A cart's drive turns under a sheet-steel carrier. This part holds the swivel's bearings. Datum: the carrier's underside, z up; angles count from the cart's rear.

- The carrier has a Ø70.4 hole and four Ø6.6 holes on Ø84, the first at 45°.
- Two 6006 bearings (30 × 55 × 13) start at z = −8 and 13, with spacer rings between them. Peak pull loads them radially with 5.4 kN below and 4.7 kN above.
- A 51107 thrust bearing, Ø52, presses up at z = −11 with 1.05 kN. The shaft between is Ø35.
- The shaft's Ø74 collar ends at z = −23. A Ø6 pin at radius 31.5 stands 5 mm out of it, at 0° when the drive points straight ahead, and must stop the swivel at ±100°.
- On top, at z = 29, sits a sensor cup: a Ø55 spigot 2.8 mm long, and three M3 screws on Ø62.5 at 0, 110 and 240°.
- 300 a year, indoors.

The bearing seats must share one axis, so I turn the part from C45. Both 6006 seats are one Ø55 bore, cut in a single chucking. It runs 3 mm past the upper bearing, and that rim centres the sensor cup.

The carrier rests on a Ø96 flange, 8 mm thick and tapped M6. The springs' load passes straight into it and doesn't hang on the screws. Above the flange, Ø70 leaves a 7.5 mm wall, and the M3 holes sit in its middle.

The thrust bearing pushes on a web 3 mm thick, relieved to 2 mm inside Ø49. Sheared there, 1.05 kN is only about 3 MPa. Bending counts for more: the balls push at Ø43.5, 2.75 mm inside Ø49, which makes about 28 MPa in the 2 mm, still under a tenth of C45's yield. The bore round that bearing is 0.5 mm larger than its washer, so the 6006 pair alone does the centring.

The foot ends 1.5 mm above the collar. An arc slot, 7 mm wide and 4.5 mm deep, is milled into it. The pin has 1 mm of room above it and meets the slot's ends at ±100°.

CAD program (build123d, mm):

```python
"""Swivel housing."""

import math
from build123d import *

LEAD = 0.5  # lead-in chamfer
CARRIER_Z = 150
SWIVEL_RANGE = 100
COLLAR_TOP = 127
RADIAL_D = 55
RADIAL_W = 13
STEP_D, THRUST_D, THRUST_W = 35, 52, 12  # ISO 104 bearing 51107
RADIAL_Z, RADIAL_GAP = 142, 8
RADIAL_TOP = RADIAL_Z + 2 * RADIAL_W + RADIAL_GAP
HOUSING_Z, HOUSING_TOP = COLLAR_TOP + 1.5, RADIAL_TOP + 3
HOUSING_LOW_D, HOUSING_D, HOUSING_FLANGE_D, HOUSING_FLANGE, HOUSING_PCD = 74, 70, 96, 8, 84
SWIVEL_STOP_R, STOP_PIN_D, STOP_SLOT_W, STOP_SLOT_DEPTH = 31.5, 6, 7, 4.5
CUP_PCD = 62.5
CUP_TAP = 12
CUP_SCREW_TURNS = (0, 110, 240)  # uneven, so that the cup fits one way only
HANGING = (Align.CENTER, Align.CENTER, Align.MAX)


def polar(r, degrees, about=(0, 0)):
    return about[0] + r * math.cos(math.radians(degrees)), about[1] + r * math.sin(math.radians(degrees))


def circle_of(d, count, first=0):
    return [polar(d / 2, first + 360 * k / count) for k in range(count)]


def outline(corners, plane=Plane.XY):
    """A sketch through corners (u, v), or (u, v, radius) where the corner is round."""
    with BuildSketch() as sketch:
        with BuildLine():
            Polyline([c[:2] for c in corners], close=True)
        make_face()
        for u, v, radius in (c for c in corners if len(c) > 2):
            fillet(sketch.vertices().sort_by_distance((u, v, 0))[0], radius)
    return plane * sketch.sketch


def half_section(*corners):
    """The half section of a turned piece, through corners (diameter, z), or (diameter, z, chamfer)."""
    flat, points = [Vector(c[0] / 2, c[1]) for c in corners], []
    for k, (corner, here) in enumerate(zip(corners, flat)):
        sides = (flat[k - 1], flat[(k + 1) % len(flat)])
        points += [here + (side - here).normalized() * corner[2] for side in sides] if len(corner) > 2 else [here]
    return outline([(p.X, p.Y) for p in points], Plane.XZ)


def stop_slot():
    """The arc in which the stop pin runs; the pin meets its ends at the limits of the swivel."""
    half = SWIVEL_RANGE - math.degrees((STOP_SLOT_W - STOP_PIN_D) / 2 / SWIVEL_STOP_R)
    with BuildSketch() as slot:
        with BuildLine(mode=Mode.PRIVATE) as path:
            CenterArc((0, 0), SWIVEL_STOP_R, -half, 2 * half)
        SlotArc(path.edges()[0], STOP_SLOT_W)
    return slot.sketch


CUP_SCREWS = [polar(CUP_PCD / 2, turn) for turn in CUP_SCREW_TURNS]

foot, thrust, seat, top = (z - CARRIER_Z for z in (HOUSING_Z, COLLAR_TOP + THRUST_W, RADIAL_Z, HOUSING_TOP))
with BuildPart() as housing:
    revolve(half_section((THRUST_D + 0.5, foot, LEAD), (HOUSING_LOW_D, foot, LEAD), (HOUSING_LOW_D, -HOUSING_FLANGE), (HOUSING_FLANGE_D, -HOUSING_FLANGE, LEAD), (HOUSING_FLANGE_D, 0, LEAD),
                         (HOUSING_D, 0), (HOUSING_D, top, 1), (RADIAL_D, top, LEAD), (RADIAL_D, seat), (RADIAL_D - 6, seat), (RADIAL_D - 6, seat - 1),
                         (STEP_D + 2, seat - 1), (STEP_D + 2, thrust), (THRUST_D + 0.5, thrust)), Axis.Z)
    extrude(Plane.XY.offset(foot) * stop_slot(), STOP_SLOT_DEPTH, dir=(0, 0, 1), mode=Mode.SUBTRACT)
    with Locations(circle_of(HOUSING_PCD, 4, 45)):
        Cylinder(6 / 2, HOUSING_FLANGE, align=HANGING, mode=Mode.SUBTRACT)
    with Locations([(*p, top) for p in CUP_SCREWS]):
        Cylinder(3 / 2, CUP_TAP, align=HANGING, mode=Mode.SUBTRACT)

result = housing.part
```
